A mower's petrol tank is welded from two sheet pieces. One, already settled, forms the top and the two long sides. This one closes the rest.

- The settled piece is an inverted U of 2 mm sheet, 446 mm long and 185 mm wide outside. Its sides stand on this piece's floor and reach 163 mm above it.
- Its upper bends have a 4.5 mm outer radius. Its lower corners are rounded by 2.5 mm.
- All seams must be reachable from outside, for a petrol-tight weld.
- Two support straps, 40 mm wide, run lengthwise under the floor, 110 mm apart. The bolts at their ends are 486 mm apart and need room for a spanner.
- Contents 13 litres. Shocks of 3 g along the tank.
- 300 a year.

Floor and both ends are one U-shaped strip, folded twice, so the two lower joints at the ends become bends that can't leak. The settled piece drops in between the ends, and every remaining seam lies on an outer edge where a torch can reach it.

The strip is 185 mm wide and folds to 450 × 165 mm outside, which just takes the 446 mm piece. The inner bend radius of 2.5 mm matches its lower corners. The upper corners of the ends are rounded by 4.5 mm to follow its upper bends, so the weld gap stays even.

DC01 of 2 mm folds and welds cleanly. A 3 g shock along the tank puts 750 × 29.4 × 0.446 = 9.8 kPa on an end. As a clamped plate of 161 × 181 mm that gives 0.36 × 0.0098 × (161 / 2)² = 23 MPa, so flat ends need no beads.

The part in CadQuery (millimetres):

```python
"""Tank tray."""

import cadquery as cq

SKIN = 2  # sheet thickness
TANK = (450, 185, 165)


def make_tank_tray():
    radius = 1.25 * SKIN
    inside = (
        cq.Workplane("XY", origin=(0, 0, SKIN))
        .box(TANK[0] - 2 * SKIN, TANK[1], TANK[2] - SKIN, centered=(True, True, False))
        .edges("|Y and <Z")
        .fillet(radius)
    )
    return (
        cq.Workplane("XY")
        .box(*TANK, centered=(True, True, False))
        .edges("|Y and <Z")
        .fillet(radius + SKIN)
        .cut(inside)
        .edges("|X and >Z")
        .fillet(2.25 * SKIN)
    )


result = make_tank_tray()
```
